- Joins the front and rear posts at either side of a battery rack, at the top and, turned over, at the bottom.
- x runs inward from the rack's side, y from its front, z from its top or bottom face toward its middle (mm).
- Posts 40 × 47 stand at y 0 to 47 and 547 to 594. Their ends, at z 1.9, must be covered.
- Brackets lie on z 50: M6 at x 12 and 28, y 63 and 531.
- Corner plates lie on z 0. The top ones need M6 at x 20, y 18, 74, 520 and 576; the bottom ones, 4.76 thick, are welded on and carry the feet's nuts. A wall tab needs M6 at x 22, y 297.
- M12 feet stand at x 40, y 54 and 540. Each carries 1.05 kN, and its stud must be able to rise 30 mm past z 0.
- Two 9 mm cables are tied along x 40 at y 157, 297 and 437.
- Dry room; 24,000 a year.

One beam has to serve top and bottom, left and right, so it is symmetrical about its middle and carries every hole pattern. It is a lipped channel, 40 × 50 mm, of 1.9 mm DC01 steel.

The channel fills the 500 mm between the posts. Its outer flange runs on for 47 mm at each end and caps them, so a foot's load passes through this flange straight into the post.

A foot's stud rises through a cutout beside each post. The cutout stops at y 47, because the post's inner corner bears the load there. The inner lip is only 13 mm wide: the brake's punch gets in, and the stud has 37 mm before it touches.

The outer lip is 18 mm and has three slots for cable ties. Two notches, 28 mm long and 11 mm deep, cut the open side.

M6 threads are extruded collars. At 24,000 a year a die blanks the sheet with its collars; the brake then folds it.

CAD program (FreeCAD, mm):

```python
"""Side beam. Lipped channel between two posts; its outer flange runs on and caps their ends.
Here y = 0 is the beam's middle, 297 behind the rack's front."""

import FreeCAD as App
import Part
from FreeCAD import Vector

THICK = 1.9
COLLAR_H = {3: 1.3, 4: 1.5, 6: 1.9}
FRAME_D = 594
POST_W = 40
POST_D = 47
SHORT_LIP = 13  # the second lip of posts and beams lets the brake's punch in
BEAM_H, BEAM_LIP = 50, 18
BEAM_NOTCH, BEAM_NOTCH_DEPTH, BEAM_NOTCH_PITCH = 28, 11, 348
BEAM_TIES, BEAM_TIE_PITCH, BEAM_TIE_SLOT, BEAM_TIE_Z = 3, 140, (8, 3), 10  # for the inverter leads
SIDE_BRACKET_HOLE = 16
SIDE_BRACKET_PITCH = 16
GUSSET_HOLES = ((POST_W / 2, 18), (POST_W / 2, 74))  # from the rack's corner
TAB_HOLE = 22
FOOT_X = 40
FOOT_Y = 54
SEAM = 0.5

X, Y, Z = Vector(1, 0, 0), Vector(0, 1, 0), Vector(0, 0, 1)


def block(x, y, z):
    """A box between two values on each axis."""
    return Part.makeBox(abs(x[1] - x[0]), abs(y[1] - y[0]), abs(z[1] - z[0]), Vector(min(x), min(y), min(z)))


def rounded(x, y, z, r, axis):
    """A block whose edges along the axis are rounded."""
    box = block(x, y, z)
    edges = [e for e in box.Edges if abs(e.tangentAt(e.FirstParameter).dot(axis)) > 0.9]
    return box.makeFillet(r, edges)


def span(size, middle=0):
    return middle - size / 2, middle + size / 2


def spaced(n, pitch):
    """So many evenly spaced places about zero."""
    return [(k - (n - 1) / 2) * pitch for k in range(n)]


def collars(piece, points, normal, thread, t):
    """Extruded, tapped holes; the sheet lies from the points along the normal, and the collars stand on its far side."""
    height = t + COLLAR_H[thread]
    bosses = [Part.makeCylinder((thread + t) / 2, height, p, normal) for p in points]
    holes = [Part.makeCylinder(thread / 2, height, p, normal) for p in points]
    return piece.fuse(bosses).removeSplitter().cut(holes)


length = FRAME_D - 2 * POST_D

# Bends have the inside radius THICK
piece = rounded((0, POST_W), span(length), (0, BEAM_H), 2 * THICK, Y)
piece = piece.cut(rounded((THICK, POST_W - THICK), span(length), (THICK, BEAM_H - THICK), THICK, Y))
piece = piece.cut(block((POST_W / 2, POST_W), span(length), (BEAM_LIP, BEAM_H - SHORT_LIP)))

caps = [block((2 * THICK, POST_W - SEAM), (side * length / 2, side * FRAME_D / 2), (0, THICK)) for side in (-1, 1)]
piece = piece.fuse(caps).removeSplitter()

notches = [rounded(span(2 * BEAM_NOTCH_DEPTH, POST_W), span(BEAM_NOTCH, y), (0, BEAM_H), 2, Z)
           for y in span(BEAM_NOTCH_PITCH)]
piece = piece.cut(notches)

ties = [rounded((POST_W - THICK, POST_W), span(BEAM_TIE_SLOT[0], y), span(BEAM_TIE_SLOT[1], BEAM_TIE_Z), 1, X)
        for y in spaced(BEAM_TIES, BEAM_TIE_PITCH)]
piece = piece.cut(ties)

# The room for the foot's stud stops at the post, whose inner corner bears the load
room = 2 * (FOOT_Y - POST_D)
piece = piece.cut([rounded(span(room, FOOT_X), span(room, y), (0, BEAM_LIP), 3, Z)
                   for y in span(FRAME_D - 2 * FOOT_Y)])

screws = [Vector(x, side * (FRAME_D / 2 - y), 0) for x, y in GUSSET_HOLES for side in (-1, 1)]
piece = collars(piece, screws + [Vector(TAB_HOLE, 0, 0)], Z, 6, THICK)
brackets = [Vector(x, y, BEAM_H) for y in span(length - 2 * SIDE_BRACKET_HOLE)
            for x in span(SIDE_BRACKET_PITCH, POST_W / 2)]
piece = collars(piece, brackets, -Z, 6, THICK)

result = piece
Part.show(result)
```
